The hub is the lower end of a robot's upper arm. It joins two side plates at the shoulder and lets the wires out along the axis.

- Datum: the shoulder axis; y across the arm, z toward the elbow, x to the rear.
- The plates' inner faces are at y = −39 and y = 24. Each is held by four M3 screws at x = ±11, z = ±8.
- The near plate, 3 mm thick, has a 16.3 mm hole on the axis and must lift off sideways.
- A hollow steel pivot, 10.05 mm across, is pressed in from the near side. Its collar stops at y = −42 and its end at y = −20. A second pivot enters from the far side to y = 20 and is held elsewhere.
- Twelve 1.2 mm wires come down the far plate at x = 0 and four from the rear. All leave through the near pivot.
- Two 3 mm dowels at x = ±15, z = 0, ending at y = 17, bring in up to 2.44 N m.
- Room: z up to 13.5, and a 28 mm swing radius below.
- 150 a year.

Wires, pivot and torque all meet in this block, and a print can hold the cavity that they need. It is PETG, 63 mm between the plates, and its lower corners swing at 22 mm radius.

The near pivot needs a long grip. Its reamed 10 mm bore runs 22 mm, starting in a 16 mm spigot that stands 3 mm proud. The spigot centres the near plate and also stops the pivot's collar, so the plate lifts off over the collar with the pivot in place. On the far side the bore is 10.3 mm, since that pivot is held elsewhere.

Between them a space 32 mm wide opens to the rear and upward for the four wires. An 8 mm slot beside the far plate brings in the other twelve.

The dowels sit 7 mm deep in holes 0.02 mm tight. At 30 mm apart each carries 2.44/0.030 = 81 N, a pressure of 81/(3 × 7) = 3.9 MPa. Threaded inserts take the screws. It prints spigot up, with supports in the wire space.

CAD program (build123d, mm):

```python
"""Arm hub."""

import math
from build123d import *

PLAY = 0.3  # round a printed pilot
REAMING = 0.2  # left on the diameter by the drill
DOWEL, DOWEL_PRESS, DOWEL_ROOM = (3, 16), 0.02, 2  # ISO 2338: across, long; tight in one print, with room beyond its end in the other
LEAD_IN = 0.4
BEARINGS = {"6805": (25, 37, 7, 28.8), "6900": (10, 22, 6, 13.8), "688": (8, 16, 5, 10.6),
            "6800": (10, 19, 5, 12.9), "6702": (15, 21, 4, 17)}  # bore, outside, width, inner ring
PLATE = 3
ARM_NEAR, ARM_FAR = -39, 24  # inner faces of the side plates
ARM_EDGE = [(17, -14), (26.3, 50), (14, 126)]  # the arc of the plates' rear edge
HUB_TOP, HUB_SCREWS = 13.5, (22, 16)
HUB_SPIGOT = 16  # centres the near plate, which lifts off over the stub's collar
HUB_DOWELS, HUB_DOWEL_Y = [(-15, 0), (15, 0)], 17  # carry the shoulder's torque from wheel to plate and hub
STUB_IN = 20
WIRE_SLOT = (54, 22, 8)  # in the far plate: height, length, width
SUB = Mode.SUBTRACT
STANDING = (Align.CENTER, Align.CENTER, Align.MIN)
X, Y, Z = Vector(1, 0, 0), Vector(0, 1, 0), Vector(0, 0, 1)


def place(axis, spot, at, way=1):
    """A place on the line through spot, with its z along the axis or against it."""
    point = {"x": (at, *spot), "y": (spot[0], at, spot[1]), "z": (*spot, at)}[axis]
    return Plane(point, x_dir=Y if axis == "x" else X, z_dir={"x": X, "y": Y, "z": Z}[axis] * way).location


def side(y):
    """The plane of a side view; its sketches are extruded toward -y."""
    return Plane.XZ.offset(-y)


def grid(centre, wide, high=None):
    return [(centre[0] + i * wide / 2, centre[1] + j * (high or wide) / 2) for i in (-1, 1) for j in (-1, 1)]


def bosses(axis, spots, d, start, end, mode=Mode.ADD):
    with Locations(*[place(axis, spot, min(start, end)) for spot in spots]):
        Cylinder(d / 2, abs(end - start), align=STANDING, mode=mode)


def holes(axis, spots, d, start, end):
    bosses(axis, spots, d, start, end, SUB)


def countersinks(axis, spots, d, mouth, way, depth):
    with Locations(*[place(axis, spot, mouth, way) for spot in spots]):
        Cone(d / 2, d / 2 - depth, depth, align=STANDING, mode=SUB)


def seat(axis, spot, d, mouth, floor):
    """A bore with a lead-in at its mouth."""
    holes(axis, [spot], d, mouth, floor)
    countersinks(axis, [spot], d + 2 * LEAD_IN, mouth, math.copysign(1, floor - mouth), LEAD_IN)


def insert_holes(axis, spots, screw, mouth, floor):
    holes(axis, spots, screw + 1, mouth, floor)


def dowel_holes(axis, spots, mouth, end, tight):
    """The tight hole stops the dowel on the step where its reaming ends; the other is a push fit and runs on past the dowel's end."""
    way, d = math.copysign(1, end - mouth), DOWEL[0] - DOWEL_PRESS * tight
    holes(axis, spots, d, mouth, end)
    holes(axis, spots, DOWEL[0] - REAMING * tight, end, end + way * DOWEL_ROOM)
    countersinks(axis, spots, d + 2 * LEAD_IN, mouth, way, LEAD_IN)


def block(xs, ys, zs, mode=Mode.ADD):
    with Locations((min(xs), min(ys), min(zs))):
        Box(*(abs(b - a) for a, b in (xs, ys, zs)), align=Align.MIN, mode=mode)


ORIGIN = (0, 0)
ARM_HUB_SCREWS = grid(ORIGIN, *HUB_SCREWS)
NEAR_OUT = ARM_NEAR - PLATE


def arm_outline(bottom, top, half=30):
    """The side plates' outline between two heights."""
    with BuildSketch() as outline:
        with BuildLine():
            rear = ThreePointArc(*ARM_EDGE)
            front = ThreePointArc(*[(-x, z) for x, z in ARM_EDGE])
            Line(rear @ 0, front @ 0)
            Line(rear @ 1, front @ 1)
        make_face()
        with Locations((0, (bottom + top) / 2)):
            Rectangle(2 * half, top - bottom, mode=Mode.INTERSECT)
    return outline.sketch


with BuildPart() as hub:
    extrude(side(ARM_FAR) * arm_outline(ARM_EDGE[0][1], HUB_TOP), ARM_FAR - ARM_NEAR)
    bosses("y", [ORIGIN], HUB_SPIGOT, NEAR_OUT, ARM_NEAR)
    chamfer(hub.edges().group_by(Axis.Y)[0], LEAD_IN)
    block((-7, 30), (-STUB_IN, 12), (-6, HUB_TOP), SUB)  # the wires' way to the stub
    block((-WIRE_SLOT[2] / 2, WIRE_SLOT[2] / 2), (12, ARM_FAR), (6.8, HUB_TOP), SUB)
    seat("y", ORIGIN, BEARINGS["6900"][0], NEAR_OUT, -STUB_IN)
    seat("y", ORIGIN, BEARINGS["6900"][0] + PLAY, ARM_FAR, 12)
    insert_holes("y", ARM_HUB_SCREWS, 3, ARM_NEAR, ARM_NEAR + 7)
    insert_holes("y", ARM_HUB_SCREWS, 3, ARM_FAR, ARM_FAR - 9)
    dowel_holes("y", HUB_DOWELS, ARM_FAR, HUB_DOWEL_Y, tight=True)

result = hub.part
```
